- 300 a year, one for each welding robot: closes the side of the elbow housing and lets the main cable conduit in.
- Datum: the elbow joint's axis; x forward, y up, in mm.
- Housing: a flat face from x 56.5 to 202.5 and y 75.5 to 198.5, its upper rear corner bevelled. Window x 76 to 176, y 92 to 180. M4 threads at (67, 84), (193, 84), (190, 188) and (67, 178).
- Conduit block outside, centred on (153, 128), foot 78 x 54. Its four M4 screws, at ±31 and ±19 from that centre, stand 5 mm out of the foot.
- The leads pass a grommet made for a 28 mm hole at the block's centre.
- An earth terminal with an M4 screw is needed inside.
- Load: conduit pull of 200 N, 24 mm above the cover. Spatter outside.

Everything here lies in one plane, so a flat plate is enough. I cut it by laser from 6061-T6, which adds little weight to a moving link, then drill, tap and tumble it.

The block's screws set the thickness: 6 mm gives them their 5 mm of thread and keeps their ends from reaching the leads. The pull makes 200 × 24 = 4.8 N m. Over screw rows 38 mm apart that is 126 N, or 63 N for each of two screws, which the threads hold easily.

The outline is 143 x 122 mm with the upper rear corner cut off, so it follows the housing's face, with a lip of about 0.6 mm at the bevel and none elsewhere. A 28 mm hole takes the grommet. The earth thread is at (122, 128), under the block's foot, which shields it from spatter.

CAD program (CadQuery, mm):

```python
"""Elbow cover."""

import cadquery as cq

CLEARANCE = {3: 3.4, 4: 4.5, 5: 5.5, 6: 6.6, 8: 9, 10: 11, 12: 14}

SIDE_COVER_T = 6
ELBOW_COVER_HOLES = [(67, 84), (193, 84), (190, 188), (67, 178)]
BLOCK_AT = (153, 128)
HARNESS_HOLE = 28
BLOCK_SCREWS = [(x, y) for y in (19, -19) for x in (-31, 31)]
COVER_OUTLINE = [(63, 80), (198, 80), (198, 194), (88, 194), (63, 181)]  # centres of the corner arcs
COVER_CORNER_R = 4
COVER_BLOCK_HOLES = [(BLOCK_AT[0] + x, BLOCK_AT[1] + y) for x, y in BLOCK_SCREWS]
COVER_EARTH_HOLE = (BLOCK_AT[0] - 31, BLOCK_AT[1])  # under the block

result = (
    cq.Workplane("XY")
    .polyline(COVER_OUTLINE)
    .close()
    .offset2D(COVER_CORNER_R)
    .extrude(SIDE_COVER_T)
    .faces(">Z")
    .workplane(origin=(0, 0, 0))
    .pushPoints(ELBOW_COVER_HOLES)
    .hole(CLEARANCE[4])
    .pushPoints([BLOCK_AT])
    .hole(HARNESS_HOLE)
    .pushPoints(COVER_BLOCK_HOLES + [COVER_EARTH_HOLE])
    .hole(4)
)
```
